The tail of a combat robot's hull needs closing, once a year, between a floor plate and two side walls. From the axle's middle (x aft, y right, z up, mm), the floor's underside is at z −34 and its upturned rear flange has its face at x 308, with fixings at z −21, y ±68/±84. The side walls' inner faces are at y ±201; they end at x 212 and take M5 screws at x 196, z −16/30. Corners must be cut at 45° from (212, 201) to (310, 103).

A wedge bracket bolts on behind at y ±38, z −21/36, and can pull its upper pair with 500 N. Inside come a battery rail (y ±22, z 8) and cable clips (±86, 10.5). On top, at z 52, come lid posts (297, ±70) and a battery strap (297, 0). The right quarter holds two power sockets at z 14: 15.8 x 8.4 at its middle, screws ±12.5, and 21 x 10.4 placed 42 further outboard, screws ±16.

Five faces have to meet at four corners, and a single folded sheet does that with no corner joints to burst. I use 2 mm 5052, laser-cut, folded and painted.

The back is folded 45 degrees at each side into a slanted quarter, and 45 again into a tab that lies inside the side wall. The tabs reach forward to x 186, far enough to put clinch nuts behind the side walls' screws. The top edge of the back turns inward as a 22 mm flange, which carries two of the lid's posts and the strap and stiffens the edge.

The bracket's upper screws go into clinch nuts on the inner face. A pull on the wedge draws those nuts against the sheet, not out of it: 250 N each. The lower pair passes through clearance holes to the floor's flange, so both sheets share the load.

The socket openings are 0.6 mm larger than the sockets, with 1 mm corners, and are cut before folding.

The model, in CadQuery:

```python
"""Rear wall. Back, two slanted quarters, and the tabs for the side walls"""

from math import pi, sqrt, tan
import cadquery as cq

LEFT, RIGHT = -1, 1
SIDES = (LEFT, RIGHT)
CLEAR = {3: 3.4, 4: 4.5, 5: 5.5, 6: 6.6, 8: 9}
RIVET_HOLE = 4.1
CLINCH_HOLE = 6.4
STUD_HOLE = 5
SHEET = 2
BEND = 2 * SHEET  # outside radius
FLANGE = 22
FLANGE_HOLE = 13  # from the outside of the bend
FLOOR_Z = -34
WALL_TOP = 52
CORNER_X, REAR_X = 212, 310
HALF_W = 203
INSIDE_Y = HALF_W - SHEET
REAR_Y = INSIDE_Y - (REAR_X - CORNER_X)
TAB_X = 186
LID_POSTS = [(REAR_X - FLANGE_HOLE, s * 70) for s in SIDES]
BRACKET_SCREW_Y, BRACKET_SCREW_Z = 38, (FLOOR_Z + FLANGE_HOLE, 36)  # the lower pair also takes the floor's flange
RAIL_SCREW_AT = 22
REAR_RAIL_Z = 8
XT60_PITCH = 7.2
SOCKET_Z, CHARGE_AT = 14, 42
XT60, XT90 = (15.8, 8.4, XT60_PITCH, 12.5), (21, 10.4, 11, 16)  # panel sockets: width, height, pitch of the contacts, place of the screws
CLIP_SCREW_AT = 13.5
REAR_RUN = (86, 24)  # where the clips hold the leads

BACK = cq.Plane(origin=(REAR_X, 0, 0), xDir=(0, 1, 0), normal=(1, 0, 0))
LID = cq.Plane(origin=(0, 0, WALL_TOP), xDir=(1, 0, 0), normal=(0, 0, 1))
SOCKET = cq.Plane(
    origin=((REAR_X + CORNER_X) / 2, (REAR_Y + INSIDE_Y) / 2, SOCKET_Z),
    xDir=(-1, 1, 0),
    normal=(1, 1, 0),
)
SOCKETS = ((0, XT60), (CHARGE_AT, XT90))

WALL_TO_REAR = [(TAB_X + 10, z) for z in (-16, 30)]
BRACKET_LOW, BRACKET_HIGH = ([(s * BRACKET_SCREW_Y, z) for s in SIDES] for z in BRACKET_SCREW_Z)
STRAP_SCREWS = [(REAR_X - FLANGE_HOLE, 0)]
RAIL_SCREWS = [(s * RAIL_SCREW_AT, REAR_RAIL_Z) for s in SIDES]
REAR_RIVETS = [(y, FLOOR_Z + FLANGE_HOLE) for y in (-84, -68, 68, 84)]
CLIP_SCREWS = [(s * REAR_RUN[0], REAR_RUN[1] - CLIP_SCREW_AT) for s in SIDES]
SOCKET_SCREWS = [(x + s * size[3], 0) for x, size in SOCKETS for s in SIDES]


def pierce(plane, points, d, depth=3 * SHEET):
    """Holes through the sheet under each fastener."""
    return cq.Workplane(plane).pushPoints(points).circle(d / 2).extrude(-depth)


top = WALL_TOP - BEND
setback = BEND * tan(pi / 8)
half = REAR_Y - setback

# back, quarters and tabs
wall = (
    cq.Workplane("XY", origin=(0, 0, FLOOR_Z))
    .polyline([
        (TAB_X, -INSIDE_Y),
        (CORNER_X, -INSIDE_Y),
        (REAR_X, -REAR_Y),
        (REAR_X, REAR_Y),
        (CORNER_X, INSIDE_Y),
        (TAB_X, INSIDE_Y),
    ])
    .close()
    .extrude(top - FLOOR_Z)
    .edges("|Z and (not <X)")
    .fillet(BEND)
    .faces("<X or >Z or <Z")
    .shell(-SHEET)
)

# flange for the lid
bend_x, inner, outer = REAR_X - BEND, (BEND - SHEET) / sqrt(2), BEND / sqrt(2)
flange = (
    cq.Workplane("XZ")
    .moveTo(REAR_X - FLANGE, WALL_TOP - SHEET)
    .lineTo(bend_x, WALL_TOP - SHEET)
    .threePointArc((bend_x + inner, top + inner), (REAR_X - SHEET, top))
    .lineTo(REAR_X, top)
    .threePointArc((bend_x + outer, top + outer), (bend_x, WALL_TOP))
    .lineTo(REAR_X - FLANGE, WALL_TOP)
    .close()
    .extrude(half - 3, both=True)
)
wall = wall.union(flange)

# holes in the back
wall = (
    wall.cut(pierce(BACK, REAR_RIVETS, RIVET_HOLE))
    .cut(pierce(BACK, BRACKET_LOW, CLEAR[5]))
    .cut(pierce(BACK, BRACKET_HIGH + CLIP_SCREWS, CLINCH_HOLE))
    .cut(pierce(BACK, RAIL_SCREWS, CLEAR[4]))
)

# holes in the flange and the tabs
wall = (
    wall.cut(pierce(LID, STRAP_SCREWS, CLINCH_HOLE))
    .cut(pierce(LID, LID_POSTS, STUD_HOLE))
    .cut(cq.Workplane("XZ").pushPoints(WALL_TO_REAR).circle(CLINCH_HOLE / 2).extrude(HALF_W, both=True))
)

# sockets
wall = wall.cut(pierce(SOCKET, SOCKET_SCREWS, CLEAR[3]))
for x, (width, height, *_) in SOCKETS:
    opening = cq.Sketch().rect(width + 0.6, height + 0.6).vertices().fillet(1)
    wall = wall.cut(cq.Workplane(SOCKET).center(x, 0).placeSketch(opening).extrude(-3 * SHEET))

result = wall
```
